- Trim weight for a small underwater vehicle that floats with almost nothing in hand. Plates are added or taken off at the poolside until it lies level.
- Seven per vehicle, in stacks of three and four: 210 a year.
- One plate should change the weight in water by no more than 50 g; all seven together give about 0.3 kg.
- They lie on a 12 mm plastic floor with M5 threads in a row, 20 mm apart. Two screws, 40 mm apart, hold a stack.
- Measured from the row of threads, a thruster's foot stands 19 mm inboard and the side frame 29 mm outboard.
- Fresh and sea water, wet hands, no sharp edges.

Lead would be smaller, but it is soft and unpleasant to handle at a poolside. Stainless 316 plate is laser-cut, tumbled to take off the edges, and powder-coated.

The foot 19 mm inboard limits the width: 35 mm, centred on the threads, reaches 17.5 mm. With 60 mm of length and 3 mm of thickness a plate has 6.1 cm³. That is 49 g in air and 43 g in water, inside the 50 g step, and seven give 0.30 kg.

Two 5.5 mm holes, 40 mm apart, fit every second thread, so a stack can also be shifted along the row by 20 mm for fine trim. Four plates make 12 mm, and an M5 x 20 screw still has 8 mm in the floor. With fewer than three it would come out under the floor, by 2 mm with two plates and 5 mm with one, so two plates take M5 x 16 screws and a single one M5 x 12. The corners are rounded to 3 mm.

CAD program (CadQuery, mm):

```python
"""Ballast."""

import cadquery as cq

CLEAR = {2: 2.4, 3: 3.4, 4: 4.5, 5: 5.5, 6: 6.6}
BALLAST_SIZE = (60, 35, 3)
BALLAST_PITCH = 20
BOARD_R = 3

ballast = (
    cq.Workplane("XY")
    .box(*BALLAST_SIZE, centered=(True, True, False))
    .edges("|Z")
    .fillet(BOARD_R)
    .pushPoints([(-BALLAST_PITCH, 0), (BALLAST_PITCH, 0)])
    .circle(CLEAR[5] / 2)
    .cutThruAll()
)

result = ballast
```
